We need a mount for the forward camera of a small quadcopter. It hangs the camera from the front edge of the circuit board.

Datum: the board's underside, on the centreline, at the closed end of a notch that opens forward. The notch is 11.7 mm wide and the board 1 mm thick. Screws of 1.7 × 5 mm come down through the board 8.8 mm to each side and 2.5 mm forward.

The camera looks forward on an axis 2.9 mm below the datum, its front 7.1 mm ahead of the notch's end. It is 6.8 mm long: a back 8.5 mm square and 3 mm deep, then a barrel of 8.2 mm, then a lens of 7.2 mm. A ribbon 6 mm wide leaves the back and turns up over the board.

The camera weighs 0.6 g, so load is slight, but it must not rattle beside four motors. 3,000 a year.

Rattle matters more here than strength, so the camera is pressed in rather than dropped in. Four pointed ribs stand 8.34 mm across for its 8.5 mm back; their crests yield and take up moulding spread.

The holder is a dark ABS moulding, 10.9 mm square in front and 7 mm long. It passes up through the notch with about 0.35 mm at each side. The camera enters from behind until its barrel meets a 1.2 mm front wall with a 7.4 mm lens hole. Once mounted, the notch's edge lies just behind the camera and keeps it from backing out.

Two ears carry 4 mm bosses, 4.2 mm deep, for the 4 mm of screw that comes through the board. A 7 mm notch in the roof lets the ribbon out upward. The mould parts on top of the ears, and one slide from behind forms pocket and lens hole.

The model, in CadQuery:

```python
"""Camera holder. The camera looks toward -y and z is up; the brief's datum, at the notch's closed end on the board's underside, lies at (0, -36.1, 25.3)."""

from math import cos, radians, tan
import cadquery as cq

DRAFT = 1
RIB_DRAFT = 0.6
WALL = 1.2
CRUSH_DEPTH, CRUSH_ANGLE, CRUSH_PRESS, CRUSH_CREST = 0.45, 40, 0.16, 0.02  # pointed ribs that grip the camera
BOARD_Z = 25.3
CAMERA_Y, CAMERA_Z, HOLDER_W, HOLDER_L = -43.3, 22.4, 10.9, 7
SENSOR_W = 8.5
LENS_D = 7.2
CAMERA_PLAY = 0.1
HOLDER_SCREW, HOLDER_BOSS_Z, RIBBON_NOTCH_W, RIBBON_NOTCH_L = (8.8, -38.6), 21.1, 7, 1.2
PWA_PILOT = 1.35
PWA_BOSS_D = 4


def both_sides(points):
    return [(side * x, y) for x, y in points for side in (1, -1)]


def lean(height, angle=DRAFT):
    return height * tan(radians(angle))


def turned(points):
    """A solid of revolution about z, from its (radius, z) outline."""
    return cq.Workplane("XZ").polyline(points).close().revolve(360, (0, 0), (0, 1))


def pin(z0, z1, d, angle=RIB_DRAFT):
    """A drafted round post or hole: d across at z1, growing toward z0."""
    return turned([(0, z0), (d / 2 + lean(abs(z1 - z0), angle), z0), (d / 2, z1), (0, z1)])


def block(width, length, z0, z1, radius=0, angle=DRAFT):
    """A drafted rib or pocket: width x length at z0, narrowing toward z1."""
    plan = cq.Sketch().rect(width, length)
    if radius:
        plan = plan.vertices().fillet(radius).reset()
    return cq.Workplane("XY", origin=(0, 0, z0)).placeSketch(plan).extrude(z1 - z0, taper=angle)


def crush_rib(z0, z1):
    """A rib whose narrow crest, on the z axis, yields before the wall behind it does. Its flanks have draft, its crest has none but a lead-in at z1."""
    def outline(land):
        half = land + lean(CRUSH_DEPTH, CRUSH_ANGLE / 2)
        return [(0, land), (0, -land), (CRUSH_DEPTH, -half), (CRUSH_DEPTH, half)]

    land = CRUSH_CREST / 2 + lean(z1 - z0, RIB_DRAFT) / cos(radians(CRUSH_ANGLE / 2))
    rib = (
        cq.Workplane("XY", origin=(0, 0, z0))
        .polyline(outline(land)).close()
        .workplane(offset=z1 - z0)
        .polyline(outline(CRUSH_CREST / 2)).close()
        .loft(ruled=True)
    )
    lead_in = (
        cq.Workplane("XZ")
        .polyline([(0, z1 - 1), (CRUSH_DEPTH - 0.1, z1), (0, z1)]).close()
        .extrude(1, both=True)
    )
    return rib.cut(lead_in)


def make_camera_holder():
    """Hangs in the board's front notch, whose edge backs the camera."""
    middle = (0, CAMERA_Y + HOLDER_L / 2, 0)
    holder = (
        block(HOLDER_W + 0.1, HOLDER_L, BOARD_Z, CAMERA_Z - HOLDER_W / 2, 0.6, RIB_DRAFT)
        .union(block(HOLDER_W + 0.1, HOLDER_L, BOARD_Z, CAMERA_Z + HOLDER_W / 2, 0.6, RIB_DRAFT))
        .translate(middle)
    )

    # ears
    ears = block(2 * HOLDER_SCREW[0], WALL + 0.2, BOARD_Z, HOLDER_BOSS_Z + 0.5)
    holder = holder.union(ears.translate((0, HOLDER_SCREW[1], 0)))
    for x, y in both_sides([HOLDER_SCREW]):
        holder = holder.union(pin(BOARD_Z, HOLDER_BOSS_Z, PWA_BOSS_D, DRAFT).translate((x, y, 0)))
        holder = holder.cut(pin(BOARD_Z, HOLDER_BOSS_Z, PWA_PILOT).translate((x, y, 0)))

    # the camera's pocket and the lens hole
    side, depth = SENSOR_W + 2 * CAMERA_PLAY, HOLDER_L - WALL
    mouth = side + 2 * lean(depth, RIB_DRAFT)
    front = cq.Workplane("XZ", origin=(0, CAMERA_Y + WALL, CAMERA_Z))
    lens_hole = front.circle(LENS_D / 2 + CAMERA_PLAY).extrude(WALL, both=True)
    pocket = (
        cq.Workplane("XZ", origin=(0, CAMERA_Y + WALL, CAMERA_Z))
        .rect(side, side)
        .workplane(offset=-depth)
        .rect(mouth, mouth)
        .loft()
    )
    holder = holder.cut(pocket).cut(lens_hole)

    # the ribbon's neck leaves through the roof
    notch = block(RIBBON_NOTCH_W, 2 * RIBBON_NOTCH_L, CAMERA_Z + HOLDER_W / 2, CAMERA_Z + SENSOR_W / 2)
    holder = holder.cut(notch.translate((0, CAMERA_Y + HOLDER_L, 0)))

    # ribs that keep the camera from rattling
    rib = crush_rib(WALL, HOLDER_L - RIBBON_NOTCH_L).val()
    ribs = (
        cq.Workplane(cq.Plane(origin=(0, CAMERA_Y, CAMERA_Z), xDir=(1, 0, 0), normal=(0, 1, 0)))
        .polarArray((SENSOR_W - CRUSH_PRESS) / 2, 0, 360, 4)
        .eachpoint(lambda loc: rib.moved(loc), True)
    )
    return holder.union(ribs)


result = make_camera_holder()
```
